Two turrets in a microscope, one for mirrors and one for objectives, each turn on a pair of bearings around a fixed stud. One design should serve both; we need 400 a year.

Datum: the flat boss on which the inner rings stand, z away from it. The stack is a 10 x 19 x 5 bearing, a spacer of 12 mm and a second such bearing, 22 mm in all. The boss has an M6 x 0.75 thread in aluminium; in the thinner of the two mounts it is only 5 mm deep and nothing may stick out behind. The stud must clamp the inner rings through the spacer. Beyond the stack one turning hub leaves only a bore of 17 mm, the other is open, and the stud is tightened from that side.

The objective turret hangs from its stud and weighs about 1 kg. Someone may push an objective upward with 20 N, 50 mm from the axis. Turning speed is at most 180° a second.

Both turrets need a true 10 mm seat with a thread on the same axis, so seat and thread are turned in one chucking. Stainless 303 cuts well and only needs passivating.

The head is 12.5 mm across and 3 mm thick. It presses on the upper inner ring and clears the hub's 17 mm bore. The journal ends 0.5 mm short of the boss. Without that gap the stud could bottom on the boss before the rings were clamped, and they would creep. A gap of 0.2 mm would be too small: each bearing may be 0.12 mm narrower than its 5 mm, which makes the stack up to 0.24 mm short, and the journal would then bottom first. With 0.5 mm at least 0.26 mm stays open.

The threaded end is 5 mm long from the shoulder, with a relief groove there so that the thread runs out cleanly. It reaches 4.5 mm into the boss, which becomes 4.74 mm with the narrowest bearings. A reach of 5 mm, all that the thinner mount takes, would leave nothing to spare: on a short stack the tip would stand out up to 0.24 mm behind that mount. The push on an objective gives 20 x 0.05 = 1 N m. Even if the groove of about 5 mm took all of it, the stress would be 1000 / (π x 5³ / 32) = 81 MPa, well within the steel. A screwdriver slot 1.5 mm wide and deep lets it be tightened from the head's side.

The model, in build123d:

```python
"""Pivot stud."""

from build123d import *

HERE = Location()
CUT = Mode.SUBTRACT


def lift(z):
    return Pos(0, 0, z)


SLOT = 1.5  # width and depth of a screwdriver slot
FINE = 0.75
HUB_LENGTH = 22


def outline(*corners):
    """A polygon through (u, v); a third number rounds that corner."""
    with BuildSketch() as sketch:
        with BuildLine():
            Polyline(*[corner[:2] for corner in corners], close=True)
        make_face()
        for corner in corners:
            if len(corner) == 3:
                fillet(sketch.vertices().sort_by_distance((*corner[:2], 0))[0], corner[2])
    return sketch.sketch


def slots(length, width, spots=((0, 0),), angle=0):
    with BuildSketch() as sketch:
        with Locations(*spots):
            SlotOverall(length, width, rotation=angle)
    return sketch.sketch


def along_z(sketch, z0, z1, mode=Mode.ADD, at=HERE):
    """Extrudes a sketch in (x, y)."""
    extrude(at * lift(min(z0, z1)) * sketch, abs(z1 - z0), dir=Plane(at).z_dir, mode=mode)


def turned(*profile, mode=Mode.ADD, at=HERE):
    """Revolves a profile of (diameter, z) about z."""
    section = outline(*[(corner[0] / 2, *corner[1:]) for corner in profile])
    revolve(at * Plane.XZ.location * section, Axis(at.position, Plane(at).z_dir), mode=mode)


def relief(d, pitch, shoulder, way):
    """The groove in which an outside thread ends at a shoulder; way: along z toward its tip."""
    end = shoulder + way * round(1.6 * pitch, 1)
    turned((round(d - 1.4 * pitch, 1), shoulder), (d, shoulder), (d, end), (round(d - 1.4 * pitch, 1), end), mode=CUT)


with BuildPart() as stud:  # narrow bearings let it sink by up to 0.24: the gap under its journal and the room behind its tip are 0.5
    turned((0, -4.5), (5, -4.5), (6, -4), (6, 0.5), (9.4, 0.5), (10, 1), (10, HUB_LENGTH), (12.5, HUB_LENGTH), (12.5, HUB_LENGTH + 3), (0, HUB_LENGTH + 3))
    relief(6, FINE, 0.5, -1)
    along_z(slots(16, SLOT), HUB_LENGTH + 3 - SLOT, HUB_LENGTH + 3, CUT)

result = stud.part
```
